- Ends the bending of a prosthetic knee at 120°, quietly. Fitters exchange it to change that angle.
- Datum: knee axis; heights are below it.
- It sits on a vertical metal face 26.5 mm ahead of the axis, in a recess 41 mm wide with 5.6 mm corners, open downward from 8 mm below. Two M3 threads lie 22 mm below, 12 mm each side of the middle.
- At 120° the knee lever's flat underside arrives on two legs, each from 6.3 to 20 mm off the middle. Its plane is 13.2 mm ahead of the axis at axis height, and leans forward 10.7° going down. It is flat to about 32 mm from the axis's foot on that plane.
- Load: 100 N m when kneeling, about 3.9 kN.
- Some grease and damp. 1,500 a year.

The lever must land without a clack and without wearing its own surface, so the stop is acetal. It is milled from bar, with the sloping face cut last: another stop angle then needs only another last cut, and no mould.

The block is 40 mm wide, to catch both legs, and 20 mm tall. Its face slopes 10.7°, so the lever lands flat and not on an edge. Thickness runs from 10.0 mm at the top to 6.2 mm at the bottom. The legs bear on about 270 mm² net of the screw holes, so 3.9 kN gives some 14 MPa.

Two M3 cap screws hold the block. The load presses it against the metal, but through the slope it also pushes it upward, with 3.9 kN × sin 10.7° = 0.72 kN. Even without friction that is only 0.36 kN a screw: some 72 MPa of shear on its 5.03 mm², and 40 MPa on the 3 × 3 mm of acetal beside it, which yields at about 65 MPa. Their heads sit on 3 mm of material in 6 mm counterbores and stay at least 2.4 mm under the face. The block's corners have a radius of 3 mm.

The model, in build123d:

```python
"""Flexion stop. Its face slopes, so that the lever's underside lands flat on it.

The origin is the middle of its back, 27 mm below the knee axis; x points down, and z backward to the lever."""

import math
from build123d import *

def cos(degrees):
    return math.cos(math.radians(degrees))


def tan(degrees):
    return math.tan(math.radians(degrees))


CLEAR = {1.6: 1.8, 2: 2.2, 3: 3.4, 4: 4.5, 5: 5.5, 6: 6.6, 8: 8.5, 12: 13}  # clearance holes
FULL_BEND, STOP_ANGLE = 135, 15  # without a flexion stop, and what the fitted stop takes off
LEVER, LEVER_RISE = 32, 13  # knee axis to damper pin, and its angle above level in the straight knee
HUB_R = 13
EAR_R = 9.5
STOP_W, STOP_H, STOP_Z, STOP_R, STOP_SCREW_Y, STOP_SCREW_Z, STOP_SEAT, STOP_BORE = 40, 20, -27, 3, 12, -22, 3, 6
MOST_BEND = FULL_BEND - STOP_ANGLE
BLOCK_FACE = LEVER * cos(LEVER_RISE - FULL_BEND) - EAR_R
FLANK = LEVER_RISE - math.degrees(math.acos((HUB_R - EAR_R) / LEVER))  # the way that the lever's underside faces
STOP_SLOPE = MOST_BEND - FLANK - 180
STOP_T = STOP_Z * tan(STOP_SLOPE) - HUB_R / cos(STOP_SLOPE) - BLOCK_FACE
STOP_SCREWS = [Pos(STOP_Z - STOP_SCREW_Z, side * STOP_SCREW_Y) for side in (-1, 1)]

with BuildPart() as stop:
    with BuildSketch():
        RectangleRounded(STOP_H, STOP_W, STOP_R)
    extrude(amount=STOP_H)
    with Locations(*[Pos(0, 0, STOP_H) * place for place in STOP_SCREWS]):
        CounterBoreHole(CLEAR[3] / 2, STOP_BORE / 2, STOP_H - STOP_SEAT)
    split(bisect_by=Plane(Pos(0, 0, STOP_T) * Rot(0, STOP_SLOPE, 0)), keep=Keep.BOTTOM)

result = stop.part
```
